The top of a cribbage box carries a 0.6 mm veneer face, 317.5 x 101.6 mm with 8 mm corners, and 391 pegs' places, drilled to the track's chart for tenons 2.4 mm thick (2.6 mm at the shoulder) that reach 5.6 mm below the face. From its centre, it rests on a rear wall at y = 38 to 44 mm, end walls at x = ±146 to 152 and partitions at x = ±19.3 to 33.3, each standing 2 mm into it, save for the rear wall's last 6 mm at either end, which are notched to clear round housing corners, and guides two lids, 4 mm thick at y = -44 to -40, which rise 1.7 mm into it and slide from x = ±20 out past the ends. A hand may lean on it with 200 N, the rooms are heated at 30 to 65 % humidity, at most 12 mm of height is free, and 1,000 a year are needed.

A solid board would move across its width against the walls glued beneath it, so the plate is MDF, routed and painted black.

The thickness comes from the pegs. Holes 2.55 mm across go 5.75 mm into the plate, which with the veneer makes 6.35 mm and clears the tenon by 0.75 mm. Housings take 2 mm from below. At 9 mm, 1.25 mm of floor remains over the walls.

Housings have 0.1 mm of glue gap a side and 4 mm radii at the rear corners, which a router cutter can reach. The lid grooves are 4.8 mm wide and 2.5 mm deep, for 0.4 mm of play a side. They are open at the ends and closed at x = ±18.

With 200 N at the front edge over a 112.7 mm room, the front half of the section sees about 10 MPa (5,635 N·mm on 552 mm³, net of peg holes and lid groove); MDF breaks at a little over 20 MPa. The lower edge has a 0.5 mm chamfer.

The model, in FreeCAD:

```python
"""Top plate."""

import FreeCAD as App
import Part
from FreeCAD import Vector
from math import acos, asin, cos, degrees, radians, sin

LENGTH, WIDTH, CORNER_R, EDGE_BREAK = 317.5, 101.6, 8, 0.5
TOP_T = 9
VENEER_T = 0.6
CASE_L, CASE_W = 304, 88
WALL_T, PARTITION_T = 6, 14  # each card room takes a boxed poker deck, 92 x 66 x 19
HOUSING, HOUSING_R = 2, 4  # depth of the housings; their radius at the rear corners
GLUE_GAP = 0.1  # a side
LID_T, SEAM = 4, 1
GROOVE_DEPTH, LID_PLAY = 2.5, 0.4  # play a side
GROOVE_R = 2  # corners of a groove's closed end
FRONT_W = 38
DRAWER_PLAY = 0.3
HOLE_D = 2.55
HOLE_DEPTH = 6.35
GROUP, GROUPS, GROUP_PITCH = 5, 7, 28.4
ROW_PITCH, LANE_W, LEFT_X = 31.5, 6.8, -108.5
OUTER_PITCH, INLAY_PITCH, BEND_MARGIN = 5.3, 4.8, 4.5
START_X, START_CELLS, START_PITCH = 106.5, 3, 6
TALLY_X, TALLY_R, TALLY_LANE_W, TALLY_CHORD, GAMES = 167.5, 36.5, 6, 17.5, 7
REAR_Y = CASE_W / 2 - WALL_T
LID_Y = LID_T - CASE_W / 2  # back of lids and drawer front
GROOVE_Y, GROOVE_W = LID_Y - LID_T / 2, LID_T + 2 * LID_PLAY
PARTITION_X = (FRONT_W + PARTITION_T) / 2 + DRAWER_PLAY
LID_X = FRONT_W / 2 + SEAM
LID_TRAVEL = LENGTH / 2 - LID_X  # until it leaves the box
RIGHT_X = LEFT_X + GROUPS * GROUP_PITCH
ROWS = LANES = (-1, 0, 1)
SIDES = (-1, 1)


def place(x, y, angle=0):
    return App.Placement(Vector(x, y, 0), App.Rotation(Vector(0, 0, 1), angle))


FIELDS = {
    "straight": [place(LEFT_X + (i + 0.5) * GROUP_PITCH, row * ROW_PITCH) for row in ROWS for i in range(GROUPS)],
    "wide": [place(LEFT_X, 0, angle) for angle in (90, 180)],
    "tight": [place(RIGHT_X, ROW_PITCH / 2)],
    "start": [place(START_X, -ROW_PITCH)],
    "finish": [place(LEFT_X, 0, 180)],
    "tally": [place(TALLY_X, 0, 180)],
}


def polar(radius, angle):
    return radius * cos(radians(angle)), radius * sin(radians(angle))


def bend_holes(radius, start, sweep):
    """Evenly round a bend, and no closer than on the straights, so that two heads clear each other."""
    margin, closest = degrees(asin(BEND_MARGIN / radius)), 2 * degrees(asin(INLAY_PITCH / 2 / radius))
    step = max((sweep - 2 * margin) / (GROUP - 1), closest)
    return [polar(radius, start + sweep / 2 + (i - GROUP // 2) * step) for i in range(GROUP)]


def on_tally(radius, games):
    """The point so many games along one of the tally's arcs, which all end on one chord."""
    return polar(radius, degrees(acos(TALLY_CHORD / radius)) * (2 * games / GAMES - 1))


def lane_holes(field, lane):
    """The holes of one lane, about the field's origin. Lane 0 is the inlaid one."""
    pitch = OUTER_PITCH if lane else INLAY_PITCH
    return {
        "straight": [((i - GROUP // 2) * pitch, lane * LANE_W) for i in range(GROUP)],
        "wide": bend_holes(ROW_PITCH + lane * LANE_W, 0, 90),
        "tight": bend_holes(ROW_PITCH / 2 + lane * LANE_W, -90, 180),
        "start": [((i - START_CELLS // 2) * START_PITCH, lane * LANE_W) for i in range(START_CELLS)],
        "finish": [] if lane else [(BEND_MARGIN, 0)],
        "tally": [on_tally(TALLY_R + lane * TALLY_LANE_W, i + 0.5) for i in range(GAMES)],
    }[field]


def board_holes():
    return [origin.multVec(Vector(x, y, 0))
            for field in FIELDS for origin in FIELDS[field] for lane in LANES for x, y in lane_holes(field, lane)]


def upright_edges(shape):
    return [edge for edge in shape.Edges if edge.BoundBox.ZLength > 1]


def box_from_front(length, width, x=0):
    return Part.makeBox(length, width, HOUSING, Vector(x - length / 2, GROOVE_Y, 0))


def housings():
    """The housings for the five walls."""
    room = box_from_front(CASE_L - 2 * (WALL_T + GLUE_GAP), REAR_Y - GLUE_GAP - GROOVE_Y)
    partitions = [
        box_from_front(PARTITION_T + 2 * GLUE_GAP, REAR_Y - GROOVE_Y, side * PARTITION_X) for side in SIDES
    ]
    case = box_from_front(CASE_L + 2 * GLUE_GAP, CASE_W / 2 + GLUE_GAP - GROOVE_Y)
    rear_edges = [edge for edge in upright_edges(case) if edge.CenterOfMass.y > 0]
    return case.makeFillet(HOUSING_R, rear_edges).cut(room).multiFuse(partitions).removeSplitter()


def lid_grooves():
    """One groove a lid, open at the end of the box."""
    length = 2 * (LID_TRAVEL + GROOVE_R)
    grooves = []
    for side in SIDES:
        corner = Vector(side * LENGTH / 2 - length / 2, GROOVE_Y - GROOVE_W / 2, 0)
        groove = Part.makeBox(length, GROOVE_W, GROOVE_DEPTH, corner)
        grooves.append(groove.makeFillet(GROOVE_R, upright_edges(groove)))
    return grooves


plate = Part.makeBox(LENGTH, WIDTH, TOP_T, Vector(-LENGTH / 2, -WIDTH / 2, 0))
plate = plate.makeFillet(CORNER_R, upright_edges(plate))
plate = plate.makeChamfer(EDGE_BREAK, [edge for edge in plate.Edges if edge.BoundBox.ZMax < EDGE_BREAK])
plate = plate.cut(housings())
for groove in lid_grooves():
    plate = plate.cut(groove)

holes = [
    Part.makeCylinder(HOLE_D / 2, HOLE_DEPTH - VENEER_T, point + Vector(0, 0, TOP_T), Vector(0, 0, -1))
    for point in board_holes()
]
result = plate.cut(Part.makeCompound(holes))
Part.show(result)
```
